At each rear corner of a floor scrubber a 40 mm square post hangs down and carries a guard; this part joins the post's top to the frame, so that a bent guard can be replaced. From the post's axis, the frame's 5 mm plate reaches inboard from 0, with two 9 mm holes 38 mm inboard and 18 mm either side of the axis, and a 40 mm box rail stands on the plate between 50 and 90 mm inboard. Someone may step on the guard with 1,000 N up to 154 mm outboard of the axis, and there up to 95 mm ahead of it; a horn begins 101 mm inboard, and 800 parts are needed a year.

A foot on the guard levers the post outward about the two bolts, with 154 + 38 = 192 mm of arm. What resists is the inner end of the plate, pressing up against the frame, so that end belongs under the rail. I carry it to 85 mm inboard, 47 mm past the bolts. It then pushes with 1,000 x 192 / 47 = 4.1 kN, and each bolt pulls 2.5 kN. If it stopped at the rail's edge, only 12 mm past the bolts, the thin plate would take 16 kN.

The weakest section runs through the bolt holes: 54 mm of metal, 10 thick, at 192,000 / 900 = 213 MPa. S235 yields at 235. A foot 95 mm ahead of the post adds 1,000 x 95 = 95,000 N mm of twist, which is about 60 MPa of shear in the same section, and together they come to √(213² + 3 x 60²) = 237 MPa. So in S235 the flange would start to bend for good under a foot at the guard's forward end. I have it cut from S355 instead, at the same 10 mm: that yields at 355 and leaves a factor of 1.5, and it welds to the post without preheating. A load test still comes first.

The piece is a plain laser-cut rectangle, 111 x 72 mm, that reaches 6 mm beyond the post outboard for the weld. It is symmetrical fore and aft, so one part fits both corners.

CAD program (build123d, mm):

```python
"""Rear guard flange. Its inner end bears under the side rail when someone steps on the guard."""

from math import radians, sin, tan
from build123d import *

CUT = Mode.SUBTRACT
CLEAR = {3: 3.4, 4: 4.5, 5: 5.5, 6: 6.6, 8: 9, 10: 11, 12: 13.5}
HEAVY = 10  # S355 plate: S235 would yield under a foot at the guard's forward end
RAIL = 40


def polygon(points):
    """A face through (u, v) or (u, v, corner radius)."""
    corners, edges = [], []
    for a, (u, v, *r), b in zip([points[-1], *points], points, [*points[1:], points[0]]):
        p = Vector(u, v)
        back, on = (Vector(*a[:2]) - p).normalized(), (Vector(*b[:2]) - p).normalized()
        half, r = radians(back.get_angle(on)) / 2, r[0] if r else 0
        corners.append([p + back * r / tan(half), p + (back + on).normalized() * r * (1 / sin(half) - 1), p + on * r / tan(half)] if r else [p])
    for corner, following in zip(corners, [*corners[1:], corners[0]]):
        edges += [Edge.make_three_point_arc(*corner)] if len(corner) == 3 else []
        edges += [Edge.make_line(corner[-1], following[0])] if (corner[-1] - following[0]).length > 1e-6 else []
    face = Face(Wire(edges))
    return face if face.normal_at().Z > 0 else -face


def oblong(u, v, r=0):
    return polygon([(u[0], v[0], r), (u[1], v[0], r), (u[1], v[1], r), (u[0], v[1], r)])


ARM_HOLES = [(-38, -18), (-38, 18)]
outline = oblong((-85, RAIL / 2 + 6), (-36, 36), 10)
t = HEAVY
holes = [(CLEAR[8], ARM_HOLES)]

with BuildPart() as piece:
    with BuildSketch():
        add(outline)
        for d, centres in holes:
            with Locations(*centres):
                Circle(d / 2, mode=CUT)
    extrude(amount=t)

result = piece.part
```
